- Job: join a ball launcher's body to its removable hopper, and house the feeder that drops one ball at a time.
- Datum: feeder axis at the body's top face; x right, y rearward, z up, mm.
- Body: outline 264 wide, y −122 to 156; round opening 224 across on the axis; screws at (±100, −71) and (±56, 128).
- Hopper: sits at z 29, with an 11 high sleeve just inside the outline, its inside 250.8 wide, y −117.4 to 146.4; two M4 thumb screws at (±122, 15), undone often, each through an ear 11.5 across and 11 high.
- Turntable: radius 104, z −6 to 34, with ribs up to z 42; pocket centres at radius 63; balls fall at (0, 63).
- Gearbox: face at z −13 from below; M4 screws at (±15, −35) and (±15, 13); hub 22 across corners.
- M8 × 1 ball sensor at (63, 0), looking up.
- Leaf guard: four 4.2 tapping screws at (±11, 126) and (±11, 138), z 70.
- Balls: up to 68.6 across, 83 N in all; feeder torque peaks at 5 N m.
- 3,000 a year, outdoors.

One ABS moulding holds the band, funnel, well and feed deck, so turntable, drop hole and gearbox are located by the same piece. At 3,000 a year that justifies the mould.

The 3 mm deck lies at the gearbox face. Its drop hole is 76 across, 7.4 more than the largest ball, and a 24 hole clears the hub's corners by 1 mm each side. The well leaves about 3 mm round the turntable's rim, far too little for a ball to enter. Above it the funnel slopes at 20° to bring balls inward.

A collar stands inside the hopper's sleeve with 0.9 mm play, so the hopper lifts off easily. Its thumb screws enter metal inserts, because threads in bare ABS would wear with repeated packing. Hollow posts rise to the leaf guard. A boss 13 mm deep below the deck gives the sensor enough thread, which is cut after moulding.

CAD program (CadQuery, mm):

```python
"""Neck. The band between body and hopper. Inside it are the funnel, the feed deck with its drop hole, and the screw wells.

The origin lies 35 ahead of the feeder axis and 408 below the body's top face, so the brief's datum is at (0, 35, 408) here; the axes run the same way.
"""

import math
import cadquery as cq

WALL = 3
BODY_TOP = 408
NECK_TOP = 437
NECK_ROW = (-90, 133, 189, 290, 1500, 50, 50)
REAR_CORNER = 45  # the rear is flat between its corners
CLEAR = {3: 3.4, 4: 4.5, 5: 5.5, 6: 6.6, 8: 9}
POST_X = 56
BALL_D = 67
FEED_Y, WELL_R, DECK_Z, FUNNEL_Z, FUNNEL_SLOPE, COLLAR_IN = 35, 107, 395, 444, 20, 8.5
POCKET_R = 63
DROP_D = BALL_D + 9
DECK_HOLE = 24
SLEEVE_PLAY = 0.9
HOPPER_SCREW_Y, HOPPER_SCREW_IN, HOPPER_EAR_D, INSERT = 50, 11, 11.5, (5, 8)  # midway between the front and rear edges of the hopper's seat
DECK_FRONT_SCREW, DECK_REAR_SCREW = (100, -36), (POST_X, 163)
GUARD_Z = 478
GUARD_SCREWS = [(s * 11, y) for y in (161, 173) for s in (1, -1)]
BALL_SENSOR = (POCKET_R, FEED_Y)
SENSOR_BOSS = 13
GEARBOX_HOLES = [(x, y) for x in (-35, 13) for y in (-15, 15)]


def pair(x, *rest):
    return [(x, *rest), (-x, *rest)]


def inset_row(row, inset):
    front, half, rear, front_r, side_r, widest, corner = row
    return front + inset, half - inset, rear - inset, front_r - inset, side_r - inset, widest, corner - inset


def front_y(row, x):
    return row[0] + row[3] - math.sqrt(row[3] ** 2 - x * x)


def side_x(row, y):
    return row[1] - row[4] + math.sqrt(row[4] ** 2 - (y - row[5]) ** 2)


def plan(row, z, inset=0.0):
    """The outline at height z: a bowed front, bowed sides, a flat rear and round corners."""
    x, rear = row[1], row[2]
    for _ in range(12):
        y = front_y(row, x)
        x = side_x(row, y)
    rear_x = side_x(row, rear)
    wire = (
        cq.Workplane("XY", origin=(0, 0, z))
        .moveTo(-x, y)
        .threePointArc((0, row[0]), (x, y))
        .threePointArc((row[1], row[5]), (rear_x, rear))
        .lineTo(-rear_x, rear)
        .threePointArc((-row[1], row[5]), (-x, y))
        .close()
        .val()
    )
    corners = sorted(wire.Vertices(), key=lambda v: v.Center().y)
    wire = wire.fillet2D(row[6], corners[:2])
    corners = sorted(wire.Vertices(), key=lambda v: v.Center().y)
    return wire.fillet2D(REAR_CORNER - inset, corners[-2:])


def turned(*points):
    """A solid of revolution about the feeder axis from corners (r, z)."""
    return cq.Workplane("XZ", origin=(0, FEED_Y, 0)).polyline(points).close().revolve(360, (0, 0), (0, 1))


def peg(x, y, z0, z1, d, draft=1.0):
    """A round boss or core pin, d across at z0, that narrows toward z1."""
    height = abs(z1 - z0)
    end_r = d / 2 - height * math.tan(math.radians(draft))
    cone = cq.Solid.makeCone(d / 2, end_r, height, cq.Vector(x, y, z0), cq.Vector(0, 0, 1 if z1 > z0 else -1))
    return cq.Workplane(obj=cone)


def neck_prism(inset, z0, z1, draft=1.0):
    """The neck's outline, so far inside the band, narrowing upward."""
    insets = (inset, inset + (z1 - z0) * math.tan(math.radians(draft)))
    wires = [plan(inset_row(NECK_ROW, i), z, i) for i, z in zip(insets, (z0, z1))]
    return cq.Workplane(obj=cq.Solid.makeLoft(wires, True))


HOPPER_SCREWS = pair(side_x(NECK_ROW, HOPPER_SCREW_Y) - HOPPER_SCREW_IN, HOPPER_SCREW_Y)


def funnel_at(x, y):
    return FUNNEL_Z + (math.hypot(x, y - FEED_Y) - WELL_R) * math.tan(math.radians(FUNNEL_SLOPE))


def neck_form(inset):
    """The neck as one solid, or with an inset the room under it: band, collar, funnel and the well of the turntable."""
    rise, reach = math.tan(math.radians(FUNNEL_SLOPE)), 110
    lip = FUNNEL_Z - inset * 0.7
    form = neck_prism(inset, BODY_TOP, NECK_TOP - inset).union(neck_prism(COLLAR_IN + inset, NECK_TOP - inset, 490))
    form = form.cut(
        turned(
            (0, DECK_Z + WALL - inset),
            (WELL_R - 1 + inset, DECK_Z + WALL - inset),
            (WELL_R + inset, lip),
            (WELL_R + inset + reach, lip + reach * rise),
            (WELL_R + inset + reach, 500),
            (0, 500),
        )
    )
    for x, y in HOPPER_SCREWS:  # bays for the hopper's ears
        form = form.cut(peg(x, y, NECK_TOP - inset, 470, HOPPER_EAR_D + 2 * (SLEEVE_PLAY + inset), -1))
    return form


screws = pair(*DECK_FRONT_SCREW) + pair(*DECK_REAR_SCREW)
room = neck_form(WALL)
neck = neck_form(0).cut(room)
neck = neck.union(
    turned(
        (0, DECK_Z),
        (WELL_R + WALL - 1, DECK_Z),
        (WELL_R + WALL - 0.73, BODY_TOP),
        (WELL_R - 0.78, BODY_TOP),
        (WELL_R - 1, DECK_Z + WALL),
        (0, DECK_Z + WALL),
    )
)
for x, y in screws:
    neck = neck.union(peg(x, y, BODY_TOP, 470, 13.4, -0.7).intersect(room))
for x, y in GUARD_SCREWS:
    neck = neck.union(peg(x, y, GUARD_Z, funnel_at(x, y) - 2, 8.2, -1))
neck = neck.union(peg(*BALL_SENSOR, DECK_Z + 1, DECK_Z - SENSOR_BOSS, 14))
for x, y in HOPPER_SCREWS:
    neck = neck.union(peg(x, y, NECK_TOP - 1, NECK_TOP - INSERT[1] - 3.5, 2 * INSERT[0] + 0.4))

neck = neck.cut(
    cq.Workplane("XY", origin=(0, 0, NECK_TOP))
    .pushPoints(HOPPER_SCREWS)
    .circle(INSERT[0] / 2)
    .extrude(-(INSERT[1] + 1.5))
)
for x, y in screws:
    neck = neck.cut(peg(x, y, BODY_TOP + WALL, 480, 9, -0.7))
for x, y in GUARD_SCREWS:
    neck = neck.cut(peg(x, y, GUARD_Z, GUARD_Z - 14, 3.5, 0.5))
for x, y in GUARD_SCREWS:
    neck = neck.cut(peg(x, y, GUARD_Z - 16, BODY_TOP, 3.6, -1))
neck = neck.cut(
    cq.Workplane("XY", origin=(0, 0, BODY_TOP))
    .pushPoints(screws)
    .circle(CLEAR[4] / 2)
    .extrude(WALL)
)
neck = neck.cut(
    cq.Workplane("XY", origin=(0, 0, DECK_Z - SENSOR_BOSS))
    .pushPoints([(0, FEED_Y + POCKET_R)])
    .circle(DROP_D / 2)
    .pushPoints([(0, FEED_Y)])
    .circle(DECK_HOLE / 2)
    .pushPoints([(-y, FEED_Y + x) for x, y in GEARBOX_HOLES])
    .circle(CLEAR[4] / 2)
    .pushPoints([BALL_SENSOR])
    .circle(4)
    .extrude(SENSOR_BOSS + WALL)
)

result = neck
```
